This is the last piece of a robot gripper's finger: it carries the rubber pad that touches the work. Distances along the finger are from its end pivot; depths are from the flat front of the finger link.

Requirements:
- The link's front is 17.4 mm wide and flat from 8.7 to 21 mm from the pivot. Nearer the pivot, its round end stands forward.
- Two M3 screws come through the link from behind, at 16 mm, 9 mm apart across the finger. They stand out 4 mm.
- The pad is 2 mm rubber, glued on. Its face must lie at a depth of 7.5 mm, so that two fingers just meet when shut.
- Pad area: at least 30 × 20 mm, with nothing hard showing through.
- Grip force is 235 N, and may all come at the free end.
- Users change tips for their own shapes.
- 6,000 a year.

The pad's depth leaves 7.5 − 2 = 5.5 mm for the tip, so it is a flat plate of that thickness. I mill it from 6061-T6 and anodise it black. With no tool to pay for, a user's own shape can be cut the same way.

It starts 9.5 mm from the pivot, 0.8 past the start of the flat, and is 35 mm long and 22 wide. It lies on the link for 11.5 mm and stands free for 23.5. With the whole grip at the end, the bending stress is 235 × 23.5 / (22 × 5.5² / 6) = 50 MPa, well below the alloy's yield.

The same force pries the tip off over the link's edge, 5 mm beyond the screws, and pulls each with about 550 N. The M3 threads run right through, and the screws end 1.5 mm short of the front, so nothing presses on the pad.

The free corners have a 3 mm radius, so they do not catch on parts or fingers.

The part in build123d (millimetres):

```python
"""Fingertip. x runs from its near end, 9.5 from the pivot, to its free end; z = 0 lies on the link's front."""

from functools import cache
from build123d import *

INNER_W = 39
TIP_W = 22
TIP_T = 5.5
TIP_FROM = 9.5
TIP_L = 35
TIP_SCREW_Y = 16
TIP_SCREWS = 9


def pivot_holes(d, *points):
    with Locations(*points):
        Cylinder(d / 2, 2 * INNER_W, mode=Mode.SUBTRACT)


@cache
def tip_face():
    with BuildSketch() as face:
        Rectangle(TIP_L, TIP_W, align=(Align.MIN, Align.CENTER))
        fillet(face.vertices().group_by(Axis.X)[-1], 3)
        fillet(face.vertices().group_by(Axis.X)[0], 1)
    return face.sketch


TIP_HOLES = [(TIP_SCREW_Y - TIP_FROM, side * TIP_SCREWS / 2) for side in (1, -1)]


@cache
def make_fingertip():
    with BuildPart() as tip:
        extrude(tip_face(), amount=TIP_T)
        pivot_holes(3, *TIP_HOLES)
    return tip.part


result = make_fingertip()
```
